A floodlight's lamp needs a shield that stops direct light from rising more than 50° above its beam, and that can be turned by hand and locked after the lamp has been swivelled. Taking the lamp's tilt pivot as zero and the beam as axis, it mounts on a spigot 64 mm across, from 79 to 94.8 mm, with a groove 3.4 wide and 1 deep centred at 83 for an M3 × 4 set screw; the LEDs fill a 16.4 mm circle at 78.4, the window must stay clear over 49 mm, and no point may lie more than 153 mm from the pivot. It lives outdoors, beside a hot lamp, and 200,000 are made a year.

Beside a 12 W lamp I want metal: A380 aluminium, die cast and powder coated. The hood is a 70 mm tube with a bore of 64.3, turned so that it runs on the spigot with 0.15 mm of play all round. An inner ledge with a 49 mm opening stops against the spigot's end.

The mouth is slanted by 20°, crossing the axis at 114 mm. Its long side reaches 127 and its short side about 101. The steepest direct ray runs from the far edge of the LED circle past the long lip: 42 mm up over 48 mm forward, or 41°. The furthest corner is 132 mm from the pivot.

The M3 set screw goes through the wall at 83 mm, on the short side, and so sits underneath when the long side is on top. Backed off slightly, it still keeps the hood on. The die parts on the slanted mouth, and the walls have draft from there.

CAD program (FreeCAD, mm):

```python
"""Visor."""

import FreeCAD as App
import Part
from FreeCAD import Vector

RIM_END = 87
SPIGOT_R = 32
HOOD_SCREW_Z = 83
WINDOW_R = 24.5
GLASS_T = 3
GASKET_GAP = 1.2
RETAINER_T = 0.8
RETAINER_Z = RIM_END + GLASS_T + 2 * GASKET_GAP
LEDGE_Z = RETAINER_Z + RETAINER_T + 1.6
VISOR_START, VISOR_R, VISOR_BORE_R, MOUTH_Z, MOUTH_SLANT = 77, 35, SPIGOT_R + 0.15, 114, 20
HOOD_SCREW = Vector(0, -VISOR_R, HOOD_SCREW_Z)  # under the hood's short side

top, lead = MOUTH_Z + 15, 0.5
profile = [
    (VISOR_BORE_R + lead, VISOR_START),
    (VISOR_R, VISOR_START),
    (VISOR_R + 0.9, top),
    (VISOR_R - 0.8, top),
    (VISOR_R - 1.9, LEDGE_Z + 3.8),
    (WINDOW_R + 2, LEDGE_Z + 1.3),
    (WINDOW_R, LEDGE_Z + 1.3),
    (WINDOW_R, LEDGE_Z),
    (VISOR_BORE_R, LEDGE_Z),
    (VISOR_BORE_R, VISOR_START + lead),
]
points = [Vector(r, 0, z) for r, z in profile]
visor = Part.Face(Part.makePolygon(points + points[:1])).revolve(
    Vector(0, 0, 0), Vector(0, 0, 1), 360
)


def circle_edges(shape, radius, z):
    return [
        e
        for e in shape.Edges
        if isinstance(e.Curve, Part.Circle)
        and abs(e.Curve.Radius - radius) < 0.01
        and abs(e.Curve.Center.z - z) < 0.01
    ]


visor = visor.makeFillet(2, circle_edges(visor, VISOR_R, VISOR_START))
visor = visor.makeFillet(2, circle_edges(visor, VISOR_R - 1.9, LEDGE_Z + 3.8))

mouth = Part.makeBox(100, 100, 50, Vector(-50, -50, MOUTH_Z))
mouth.rotate(Vector(0, 0, MOUTH_Z), Vector(1, 0, 0), MOUTH_SLANT)
visor = visor.cut(mouth)
visor = visor.cut(Part.makeCylinder(1.5, 5, HOOD_SCREW - Vector(0, 1, 0), Vector(0, 1, 0)))

result = visor
Part.show(result)
```
